A handlebar arm on a hand-guided clamp has to be held without any rattle, yet come out for service. Design the socket that holds it.

The arm is cold-drawn square tube, 28.575 mm across. A solid square stub of the same width comes from the mast and is welded to the socket's near side; its centre is the datum. The arm ends 17 mm beyond the datum. On the operator's side a slider runs up the arm and must be stopped 59 mm from the datum. The arm has an M10 thread across it at 46 mm, reached from the near side. In line with the thread, 8.5 mm holes cross the arm every 29 mm, from 17 mm outward.

With 500 N on a hand grip, the arm bends at the socket's mouth with up to 370 N m, down or sideways. Twenty a year.

Square tube already has the right form, so the sleeve is sawn from 38.1 mm S355 tube. It is 78 mm long: the outer end at 59 mm is the slider's stop, and the other covers the arm's end by 2 mm.

Welding pulls the tube out of shape, so its bore is broached to 28.8 mm afterwards. That leaves 0.225 mm of play, which would rattle at the hands. An 11 mm hole in the near wall takes a bolt that draws the arm against that wall. Two M6 threads in the floor take screws that push it up against the roof, so it sits hard in one corner.

Those threads are 63 mm apart, near the ends, to give the longest base. A 500 N push down puts about 6 kN on the outer screw, or some 80 MPa of shear in the wall's thread. The far wall has two 8.5 mm holes.

Sideways, the bolt alone would fall short. A push toward the near wall pivots the arm on the socket's mouth, only 13 mm from the bolt, and 370 N m would then ask 28 kN of it; an M10 of class 8.8 is tightened to about 25 kN, so the arm's inner end could shift across its play. The far wall therefore also has an M6 thread at mid-height, 12 mm beyond the datum, for a third screw that holds this end against the near wall: 71 mm from the mouth, it carries about 5 kN.

The model, in build123d:

```python
"""Arm sleeve."""

from build123d import *

Y = Vector(0, 1, 0)
Z = Vector(0, 0, 1)
UP = (Align.CENTER, Align.CENTER, Align.MIN)
M4 = (4, 0.7)
M6 = (6, 1)
M8 = (8, 1.25)
M10 = (10, 1.5)
M12 = (12, 1.75)
M14 = (14, 2)
CLEAR = {M4: 4.5, M6: 6.6, M8: 8.5, M10: 11, M12: 13.5, M14: 15.5}
SLEEVE_W = 38.1
TUBE_WALL, TUBE_R = 4.76, 5.5  # of both square tubes
SLIDE_BORE = 28.8
SLEEVE_X0, SLEEVE_L = -59, 78
ARM_BOLT_X, ARM_PITCH = -46, 29  # the bolt comes from the near side (+Y), into a thread through both walls of the arm
JACK_X = (-51, 12)
ARM_HOLE_X = [ARM_BOLT_X + (1 - k) * ARM_PITCH for k in range(10)]


def hole(at, along, d, depth, lead=0.0):
    """A plain hole from a point; its mouth is chamfered only if a lead is given."""
    with Locations(Plane(Vector(at), z_dir=along)):
        Cylinder(d / 2, depth, align=UP, mode=Mode.SUBTRACT)
        if lead:
            Cone(d / 2 + lead, d / 2, lead, align=UP, mode=Mode.SUBTRACT)


def square_tube(width, x0, x1, bore=None):
    bore = bore or width - 2 * TUBE_WALL
    with BuildSketch(Plane.YZ.offset(x0)) as section:
        RectangleRounded(width, width, TUBE_R)
        RectangleRounded(bore, bore, TUBE_R - TUBE_WALL, mode=Mode.SUBTRACT)
    extrude(section.sketch, amount=x1 - x0)


with BuildPart() as sleeve:
    square_tube(SLEEVE_W, SLEEVE_X0, SLEEVE_X0 + SLEEVE_L, SLIDE_BORE)
    hole((ARM_BOLT_X, 0, 0), Y, CLEAR[M10], SLEEVE_W)
    for x in ARM_HOLE_X[:2]:
        hole((x, 0, 0), -Y, CLEAR[M8], SLEEVE_W)
    for x in JACK_X:
        hole((x, 0, 0), -Z, M6[0], SLEEVE_W)
    hole((JACK_X[1], 0, 0), -Y, M6[0], SLEEVE_W)  # its screw holds the arm's inner end against the near wall

result = sleeve.part
```
